Between a servo motor and a gearbox pinion, this shaft carries 4 N m rated and 8 N m peak at 1,000 rpm. Heights run from its lower end: the motor's plain 14 mm shaft enters 22.5 mm, a clamp ring with an 18 mm bore squeezes it from 0 to 10 mm and needs a loose hold for its 2 mm pin at 5 mm, an M20 x 1 lock nut sits from 13.8 to 19.8 mm, and two 20 mm bore bearings stand from there to 37.8 mm. The pinion's 10.03 mm shank is pressed 14 mm deep into the upper end, where the teeth begin at 39 mm, and the nut must clamp the bearings' inner rings with 3.7 kN; 1,200 shafts a year.

One piece has to flex at its lower end and stay stiff under the bearings. Tempered 42CrMo4 does both without later hardening. The shaft is turned from bar and ground in its bores. Then the pinion is pressed in, because its shank swells the journal by 0.03 x 10 / 20 = 0.015 mm, and only above 25 mm. The seats are ground after that, while the socket is still round. Only then is it slit.

- The socket is 14 mm in bore and 24 mm deep, so the motor shaft does not touch bottom.
- Four 1 mm slits run past the clamp ring into a 17 mm neck. There the fingers bend, and each slit ends in a 2 mm hole just short of the nut.
- A 2.4 mm cross hole gives the clamp ring's pin its loose hold.
- The journal is 20.005 mm with the pinion in, a light press for the bearings. A 24 mm collar, 1.2 mm thick, takes the nut's clamping force.
- The upper bore is 10 mm. With 0.03 mm of interference it holds far more than 8 N m.

The part in CadQuery (millimetres):

```python
"""Input shaft. From below: the slit socket for the motor, the lock nut's thread, the journal of both bearings, and their collar."""

import cadquery as cq

EDGE = 0.3  # broken edges and the mouths of holes
LEAD = 0.5  # lead-in on pilots and seats
PILOT_PLAY = 0.02  # comes off the socket's outside, so that the clamp ring slides on
FLOOR_Z = 4.5
GEAR_Z = 5
GEAR_W = 9
BLOCK_H, ADAPTER_H = 20, 22
SEAM = 0.2  # left between the slits' end holes and the lock nut
ACCESS_Z = 12.5
SHOULDER_T = 1.2
MOUNT_Z = ADAPTER_H + BLOCK_H
SHOULDER_Z = BLOCK_H + FLOOR_Z - SHOULDER_T
BEARING_D = 20
BEARING_W = 9
BEARING_TIGHT = 0.005  # the fit adds to the preload: ground to suit the bores marked on its pair, 0.002 to 0.008 tight with the pinion in
NUT_H = 6
PAIR_Z = SHOULDER_Z - 2 * BEARING_W  # in the block, under the lower bearing
CLAMP_W = 10
CLAMP_PIN_HOLE = 2.4
SOCKET_D, SOCKET_DEPTH, SOCKET_OD = 14, 24, 18  # H7 for the servo's 14 x 30 shaft
SOCKET_SLIT, SLIT_END_D, NECK_D = 1, 2, 17  # the fingers flex in a neck above the clamp ring, and each slit ends in a hole
NUT_RELIEF_D, NUT_RELIEF_W = 18.5, 1.5  # run-out of the lock nut's thread
COLLAR_D = 24  # above the bearings
PINION_W = 10
SHANK_D = 10
SHAFT_Z = ACCESS_Z - CLAMP_W / 2  # above the motor face
LOWER_BEARING_Z = ADAPTER_H + PAIR_Z - SHAFT_Z
COLLAR_Z = LOWER_BEARING_Z + 2 * BEARING_W
NUT_Z = LOWER_BEARING_Z - NUT_H
JOURNAL_Z = LOWER_BEARING_Z + LEAD
NECK_Z = CLAMP_W - LEAD
SOCKET_SLIT_L = NUT_Z - SLIT_END_D / 2 - SEAM  # to the middle of its hole
SHAFT_L = MOUNT_Z + GEAR_Z - (PINION_W - GEAR_W) / 2 - SHAFT_Z

socket, neck, relief = (SOCKET_OD - PILOT_PLAY) / 2, NECK_D / 2, NUT_RELIEF_D / 2
thread, journal, collar = BEARING_D / 2, (BEARING_D + BEARING_TIGHT) / 2, COLLAR_D / 2
bore, shank = SOCKET_D / 2, SHANK_D / 2

# points are (radius, height): up the outside, then down the bore
shaft = (
    cq.Workplane("XZ")
    .polyline([
        (bore + LEAD, 0), (socket - EDGE, 0), (socket, EDGE), (socket, NECK_Z), (neck, NECK_Z), (neck, NUT_Z), (relief, NUT_Z), (thread, NUT_Z + thread - relief),
        (thread, JOURNAL_Z - NUT_RELIEF_W), (relief, JOURNAL_Z - NUT_RELIEF_W), (relief, JOURNAL_Z), (journal - EDGE, JOURNAL_Z),
        (journal, JOURNAL_Z + EDGE), (journal, COLLAR_Z), (collar, COLLAR_Z), (collar, SHAFT_L - EDGE), (collar - EDGE, SHAFT_L),
        (shank + LEAD, SHAFT_L), (shank, SHAFT_L - LEAD), (shank, SOCKET_DEPTH), (bore, SOCKET_DEPTH), (bore, LEAD),
    ])
    .close()
    .revolve(360, (0, 0, 0), (0, 1, 0))
)

# two slits across the socket, each with its end holes
for plane in ("XZ", "YZ"):
    slit = (
        cq.Workplane(plane)
        .moveTo(0, SOCKET_SLIT_L / 2)
        .rect(SOCKET_SLIT, SOCKET_SLIT_L)
        .extrude(BEARING_D / 2, both=True)
        .moveTo(0, SOCKET_SLIT_L)
        .circle(SLIT_END_D / 2)
        .extrude(BEARING_D / 2, both=True)
    )
    shaft = shaft.cut(slit)

# clamp pin
pin_hole = (
    cq.Workplane("XZ")
    .moveTo(0, CLAMP_W / 2)
    .circle(CLAMP_PIN_HOLE / 2)
    .extrude(BEARING_D / 2, both=True)
)

result = shaft.cut(pin_hole)
```
